The electrics in a scanning cell's cabinet are reached through a front opening of 970 × 406 mm, which needs a panel that comes off without tools and lies flush with the skin. From the opening's centre, four 44 mm wide catches stand at 380 mm to each side. The lower two have ledges 201 mm below centre and the upper two 202.5 mm above; their 20 N magnets face forward, 20 mm behind the skin's outer face, and reach 12 mm inward from the ledges. Two bought pull handles need 92 × 34 mm openings with M3 screws 102 mm apart. Rear filter fans rely on this panel for their air path, and fingers must stay out. Behind it lies 230 V wiring, with an earth lead for the panel that ends in an M5 ring terminal. The workshop is dusty; 100 panels are made a year.

A flat sheet almost a metre long would flex when pulled, so all four edges are folded back 16 mm. The panel is 1.5 mm DC01, laser-cut, folded and powder-coated. At 966 × 402 mm it leaves 2 mm all round the opening and stands on the lower ledges, with 1.5 mm of play under the upper ones.

The magnets need flat steel to hold. Four 44 mm tabs run on from the top and bottom lips to 20 mm depth and turn inward by 12 mm, which matches the magnet faces. Together they hold with up to 80 N. Lips stop 4 mm short of the corners so that the folds don't meet.

Eight slots of 70 × 10 mm give about 54 cm² for air; a 12 mm test finger can't enter them. They have no filter against the workshop's dust. The rear fans have, so their designer is asked to mount them to blow inward, and the slots let the air out; fans that suck would bring the dust in here. The two pulls sit 136 mm above centre and 248 mm to each side, clear of the slots, for a hand on each.

Through the panel's powder coat the catches give it no earth. Before it is coated, it therefore gets an M5 x 12 weld stud on its back, 366 mm to the right of centre and 12 mm above it as seen from the front, masked so that it stays bare. The earth lead is fastened there with a lock nut. It stays on when the panel comes off, which still takes no tools, so the wiring's designer is asked for half a metre of slack in it, for the panel to be set down in front of the cabinet.

The part in CadQuery (millimetres):

```python
"""Service panel. The origin is the middle of its outer face; X points right, Y down and Z into the cabinet. PANEL_Z is that middle's height above the ground, from which the slots' heights count too."""

import cadquery as cq

CLEAR = {3: 3.4, 4: 4.5, 5: 5.5, 6: 6.6, 8: 9}
SKIN_T = 1.5
BEND_R = 2
PANEL_W, PANEL_H, PANEL_Z, PANEL_LIP = 966, 402, 345, 16
SLOT_L, SLOT_W = 70, 10
SLOTS = [(x, z - PANEL_Z) for x in (-366, -122, 122, 366) for z in (231, 332)]
PULL_CUT = (92, 34)
PULL_SCREWS = 102
PANEL_PULLS = [(-248, 136), (248, 136)]
CATCH_W = 44
CATCH_X = 380
STRIKE_H = 12
PANEL_STUD = (366, 12)  # earth stud: how far right of the middle and above it
STUD_D, STUD_H, STUD_FLANGE_D, STUD_FLANGE = 5, 12, 12, 1.5


def block(width, bottom, top, length, plane, bends, radius):
    """A block from bottom to top in Z, rounded at the bends and centred on the plane."""
    return (
        cq.Workplane(plane)
        .center(0, bottom)
        .box(width, top - bottom, length, centered=(True, False, True))
        .edges(bends)
        .fillet(radius)
    )


def channel(width, depth, length, plane, bends):
    outside = block(width, 0, depth, length, plane, bends, BEND_R + SKIN_T)
    inside = block(width - 2 * SKIN_T, SKIN_T, depth + SKIN_T, length, plane, bends, BEND_R)
    return outside.cut(inside)


CORNER_RELIEF = BEND_R + SKIN_T + 0.5
STRIKE_OUT = CORNER_RELIEF

panel = channel(PANEL_W, PANEL_LIP, PANEL_H - 2 * CORNER_RELIEF, "XZ", "|Y and <Z").union(
    channel(PANEL_H, PANEL_LIP, PANEL_W - 2 * CORNER_RELIEF, "YZ", "|X and <Z")
)

tab, lip = PANEL_H / 2 - STRIKE_H, PANEL_LIP + STRIKE_OUT
strike = (
    block(PANEL_H, 0, lip, CATCH_W, "YZ", "|X", BEND_R + SKIN_T)
    .cut(block(PANEL_H - 2 * SKIN_T, SKIN_T, lip - SKIN_T, CATCH_W, "YZ", "|X", BEND_R))
    .cut(cq.Workplane(origin=(0, 0, lip / 2)).box(CATCH_W, 2 * tab, lip, centered=(True, True, False)))
)
for x in (-CATCH_X, CATCH_X):
    panel = panel.union(strike.translate((x, 0, 0)))

slots = cq.Workplane().pushPoints([(x, -z) for x, z in SLOTS]).slot2D(SLOT_L, SLOT_W).extrude(SKIN_T)
pull_cutouts = (
    cq.Workplane()
    .pushPoints([(x, -z) for x, z in PANEL_PULLS])
    .rect(*PULL_CUT)
    .extrude(SKIN_T)
    .edges("|Z")
    .fillet(3)
)
pull_screws = (
    cq.Workplane()
    .pushPoints([(x + dx, -z) for x, z in PANEL_PULLS for dx in (-PULL_SCREWS / 2, PULL_SCREWS / 2)])
    .circle(CLEAR[3] / 2)
    .extrude(SKIN_T)
)
panel = panel.cut(slots).cut(pull_cutouts).cut(pull_screws)

# The earth lead's stud is welded on before the powder coat, and masked against it
stud_plane = cq.Workplane(origin=(PANEL_STUD[0], -PANEL_STUD[1], SKIN_T))
stud = stud_plane.circle(STUD_FLANGE_D / 2).extrude(STUD_FLANGE).union(
    stud_plane.circle(STUD_D / 2).extrude(STUD_H)
)

result = panel.union(stud)
```
